Our carton gripper has two side rails that carry suction cups and guide a swinging jaw. Coordinates are forward from the cross bars' contact face, and along the rail from midway between the two bars.

- Cross bars, 20 mm wide, sit at ±35 mm, each with one M5 screw. The one at +35 also has 3 mm pin holes, 6.5 mm either way from the screw, on a diagonal.
- Cups with M10 stems sit at ±70 mm. Their shoulders are 10 mm forward and their lips touch the carton at 45 mm. A valve block, 30 mm square, screws onto each stem and bears on the rail's back.
- The jaw turns 90° about the carton's fold, at 45 forward and 145 along. Two rollers per rail, 10 mm in diameter and 20 long, ride 50 mm from the fold, from 120° and 150° to 210° and 240° from forward.
- A flap finger takes two M4 screws at ±6 mm, in front.

A roller presses with up to 120 N. Metal stays 10 mm off the carton. 600 a year.

The rollers need a true arc, and the cups a straight bar; one flat profile gives both. It is laser cut from 20 mm plate of 6061-T6, as thick as the rollers are long.

The track is milled right through, 10.2 mm wide on a 50 mm radius, from 119° to 241.5°, so the rollers never reach its ends. A 6 mm wall closes it all round. Its nearest metal stays about 13 mm behind the carton. 

The straight part is 10 mm thick, which puts the cups' shoulders where they belong. The laser leaves 1 mm on its back. That is milled off square to the track's reference face, together with the holes, so bars and tracks line up. Two 3 mm press holes beside one M5 thread hold the pins. The cups' stems pass through 10.5 mm holes, and both rails have the finger's threads, so left and right are one part.

CAD program (FreeCAD, mm):

```python
"""Cup rail. x runs forward, with the cross bars' contact face at x = 88; y runs along the rail from midway between the bars; z runs through the plate, from 0 to 20."""

import math
import FreeCAD as App
import Part
from FreeCAD import Vector

DRILL_POINT = 140
PRESS = 0.02  # off the hole of a pressed m6 pin


def track(at, radius, angles, width, bottom, top):
    """A slot along an arc, between two angles."""
    start, end = (math.radians(angle) for angle in angles)
    middle = (start + end) / 2
    half = width / 2

    def polar(r, angle, along=0):
        return Vector(
            at[0] + r * math.cos(angle) - along * math.sin(angle),
            at[1] + r * math.sin(angle) + along * math.cos(angle),
            bottom,
        )

    outer, inner = radius + half, radius - half
    arcs = [
        Part.Arc(polar(outer, start), polar(outer, middle), polar(outer, end)),
        Part.Arc(polar(outer, end), polar(radius, end, half), polar(inner, end)),
        Part.Arc(polar(inner, end), polar(inner, middle), polar(inner, start)),
        Part.Arc(polar(inner, start), polar(radius, start, -half), polar(outer, start)),
    ]
    wire = Part.Wire([arc.toShape() for arc in arcs])
    return Part.Face(wire).extrude(Vector(0, 0, top - bottom))


PLUG_SIZE = 10
BLOCK_END = 78
BAR = 20
BAR_THICK = 10
BAR_PLACES = (-35, 35)
RAIL_TIP = -150
RAIL_BACK, RAIL_FRONT = BLOCK_END + BAR_THICK, BLOCK_END + 2 * BAR_THICK
CUP_HEIGHT = 35
RAIL_CUPS = (-70, 70)
CARTON_FACE = RAIL_FRONT + CUP_HEIGHT
CARTON = ((CARTON_FACE, CARTON_FACE + 240), (-140, 145), (-135, 80))
HINGE_AT = (CARTON_FACE, CARTON[1][1])  # on the carton's fold: the jaw's rollers run round it in the rails
JAW_SWING = 90
ROLLER_ORBIT = 50
ROLLER_ANGLES = (120, 150)
ROLLER_D = 10
TRACK_WALL = 6
EDGE_STOCK, FRAME_PINS = 1, ((-6.5, -6.5), (6.5, 6.5))  # milled off the laser's edge under cross bars and valve blocks; a dowel and a diamond pin beside a screw keep the tracks in line
HOLDER = (30, 34)
FINGER_BOLTS = (-6, 6)
FORWARD = Vector(1, 0, 0)


def through_hole(y, d):
    return Part.makeCylinder(d / 2, BAR_THICK + 2, Vector(RAIL_BACK - 1, y, BAR / 2), FORWARD)


def dowel_seat(y, z, d, depth):
    """A reamed hole, with the drill's end below it."""
    drill = round(d - 0.2, 1)
    drilled = depth + 0.5
    tip = drill / 2 / math.tan(math.radians(DRILL_POINT / 2))
    ream = Part.makeCylinder(d / 2, depth, Vector(RAIL_BACK, y, z), FORWARD)
    core = Part.makeCylinder(drill / 2, drilled, Vector(RAIL_BACK, y, z), FORWARD)
    point = Part.makeCone(drill / 2, 0, tip, Vector(RAIL_BACK + drilled, y, z), FORWARD)
    return ream.fuse(core).fuse(point).removeSplitter()


TRACK_ANGLES = (ROLLER_ANGLES[0] - 1, ROLLER_ANGLES[1] + JAW_SWING + 1.5)
TRACK_WIDTH = ROLLER_D + 0.2

# rail
root, back = HINGE_AT[1] - ROLLER_ORBIT, RAIL_BACK - EDGE_STOCK
corners = [
    Vector(back, RAIL_TIP, 0),
    Vector(RAIL_FRONT, RAIL_TIP, 0),
    Vector(RAIL_FRONT, root + BAR_THICK, 0),
    Vector(back, root + 2 * BAR_THICK, 0),
]
rail = Part.Face(Part.makePolygon(corners + corners[:1])).extrude(Vector(0, 0, BAR))
tip_edges = [
    e for e in rail.Edges
    if abs(e.CenterOfMass.y - RAIL_TIP) < 1e-3 and e.BoundBox.ZLength > BAR / 2
]
rail = rail.makeFillet(2, tip_edges)

# roller track
rim = track(HINGE_AT, ROLLER_ORBIT, TRACK_ANGLES, TRACK_WIDTH + 2 * TRACK_WALL, 0, BAR)
rail = rail.fuse(rim).removeSplitter()
rail = rail.cut(track(HINGE_AT, ROLLER_ORBIT, TRACK_ANGLES, TRACK_WIDTH, -0.5, BAR + 0.5))

# cross bar seat
seat_start, seat_end = RAIL_TIP - 8, RAIL_CUPS[1] + HOLDER[0] / 2 + 3
rail = rail.cut(Part.makeBox(EDGE_STOCK + 1, seat_end - seat_start, BAR + 14, Vector(back - 1, seat_start, -7)))

# rail dowels
holes = [dowel_seat(BAR_PLACES[1] + u, BAR / 2 + v, 3 - PRESS, 6) for u, v in FRAME_PINS]
# cup stems
holes += [through_hole(y, PLUG_SIZE + 0.5) for y in RAIL_CUPS]
# cross bar screws
holes += [through_hole(y, 5) for y in BAR_PLACES]
# finger screws
holes += [through_hole(y, 4) for y in FINGER_BOLTS]
for hole in holes:
    rail = rail.cut(hole)

result = rail.removeSplitter()
Part.show(result)
```
